- Housing of a small multi-turn adjuster that sets a switching temperature on a control card.
- Datum: the middle lead, at the board's top face; y runs along the row of leads.
- Board: 1.6 mm thick, three 0.8 mm holes at y = -2.54, 0 and 2.54.
- Brass worm: 1.5 mm in diameter and 6 mm long, under a slotted head 2.2 mm in diameter and 1.3 mm high. It stands upright at x = 1.1, y = 3.3, turns freely and is set from above.
- Others of the same kind stand 9.7 mm away along y or 6.3 mm away along x.
- Nothing may rise more than 14 mm above the board, worm included.
- Wave soldered; used at 10 to 45 °C.
- 800 a year for this card, and a stock type for others.

The spacing sets the plan: at 9.5 mm long the housing leaves 0.2 mm to the next one in line, and at 4.8 mm wide it leaves 1.5 mm sideways. It is 10 mm high, so the worm's head ends at 11.3 mm, within the limit.

Glass-filled PBT withstands the solder wave and holds the worm's bore to size. As a stock type it carries the cost of a mould.

The bore is 1.56 mm, which gives the worm 0.03 mm all round: free to turn, but upright. It is 6 mm deep, to match the worm. At its off-centre place it leaves walls of 0.5 mm at the side and 0.7 mm at the end, and the worm's head stays inside the outline.

Three 0.5 mm leads in line reach 1.2 mm below the board for soldering.

A housing that was solid but for the bore would have no room for the resistance track and the wheel that carries the wiper. They sit in a round pocket, 7 mm in diameter and 4 mm deep from the side away from the worm, centred at y = -0.6 and 5 mm above the board. It breaks 0.4 mm into the bore, where the wheel meets the worm. Leads that ended at the housing's underside would stop 2.1, 1.6 and 3.5 mm short of the pocket, at y = -2.54, 0 and 2.54; they run on 2.6, 2.1 and 4 mm into the housing, and so end 0.5 mm inside the pocket, where they meet the track. They are pressed in from below once the wheel is in, as their ends would bar its way to the worm. The designer of the track and wheel is asked for a lid as well, 6.9 mm in diameter and 1 mm thick, glued in flush.

The bore alone would let the worm climb out. A cap over its head would have a wall of only 0.1 mm at the side, and would bar the worm's way in. Instead a steel pin, 0.8 mm in diameter and 4.8 mm long, is pressed through the housing beside the worm, 8.5 mm above the board, once the worm is in. It reaches 0.25 mm into a neck in the worm. The worm's designer is asked for that neck: 0.9 mm in diameter and 0.9 mm wide, with its middle 1.5 mm below the head. The worm still turns freely, and can rise by less than 0.1 mm.

CAD program (build123d, mm):

```python
"""Trimmer."""

from build123d import *

GRID = 2.54
LEAD_D = 0.5
TAIL = 2.8
LAMP_PIN_X = 4.8
SOCKET_PIN_X = 9.8
SOCKET_TAIL_D = 1
SHROUD_H = 10.6
CONTACT_YS = [(15.5 - k) * GRID for k in range(32)]
ROWS = {"a": (-GRID, SHROUD_H / 2 - GRID), "c": (-3 * GRID, SHROUD_H / 2 + GRID)}
REGULATOR_PINS = [(18.8, -GRID), (18.8 + GRID, 0), (18.8, GRID)]
AXIALS = {
    "Suppressor": (5, 9.2, 7, 1, 8 * GRID),
    "Tantalum capacitor": (4.5, 11.5, 2.4, 0.7, 7 * GRID),
    "Wirewound resistor": (6, 12.7, 3.1, 0.7, 7 * GRID),
    "Clamp diode": (2.5, 7, 1.4, LEAD_D, 5 * GRID),
    "Signal diode": (1.8, 4, 1.1, LEAD_D, 5 * GRID),
    "Zener diode": (1.8, 4, 1.1, LEAD_D, 5 * GRID),
}
CANS = {"Driver transistor": (8.2, 6.4, GRID), "Small transistor": (4.7, 5.2, GRID / 2)}
TRIMMER_SIZE, WORM_AT, WORM = (4.8, 9.5, 10), (1.1, 3.3), (1.5, 6, 2.2, 1.3)
# Places in the side are y, z
POCKET_D, POCKET_DEPTH, POCKET_AT = 7, 4, (-0.6, 5)  # for the track and the wiper's wheel
KEEPER_D, KEEPER_AT = 0.8, (2.4, 8.5)  # the pin that keeps the worm in, by its neck
LEAD_ENDS = (4, 2.1, 2.6)  # 0.5 inside the pocket
PINS = {
    "Plug": (1, [(x, y) for x, _ in ROWS.values() for y in CONTACT_YS]),
    "Regulator": (1.2, REGULATOR_PINS),
    "Indicator": (0.8, [(LAMP_PIN_X, GRID / 2), (LAMP_PIN_X, -GRID / 2)]),
    "Test socket": (SOCKET_TAIL_D + 0.2, [(SOCKET_PIN_X, GRID / 2)]),
    "Trimmer": (0.8, [(0, GRID), (0, 0), (0, -GRID)]),
    **{name: (0.8, [(0, GRID), (-GRID, 0), (0, -GRID)]) for name in CANS},
    **{name: (lead + 0.3, [(0, span / 2), (0, -span / 2)]) for name, (*_, lead, span) in AXIALS.items()},
}
UP = (Align.CENTER, Align.CENTER, Align.MIN)
DOWN = (Align.CENTER, Align.CENTER, Align.MAX)

with BuildPart() as trimmer:
    Box(*TRIMMER_SIZE, align=UP)
    with Locations(PINS["Trimmer"][1]):
        Cylinder(LEAD_D / 2, TAIL, align=DOWN)
    with Locations((*WORM_AT, TRIMMER_SIZE[2])):
        Hole(WORM[0] / 2 + 0.03, WORM[1])
    # the pocket opens into the worm's bore; a lid closes it
    with Locations(Plane((-TRIMMER_SIZE[0] / 2, *POCKET_AT), z_dir=(-1, 0, 0))):
        Hole(POCKET_D / 2, POCKET_DEPTH)
    with Locations(Plane((-TRIMMER_SIZE[0] / 2, *KEEPER_AT), z_dir=(-1, 0, 0))):
        Hole(KEEPER_D / 2)
    for place, end in zip(PINS["Trimmer"][1], LEAD_ENDS):
        with Locations(place):
            Cylinder(LEAD_D / 2, end, align=UP)

result = trimmer.part
```
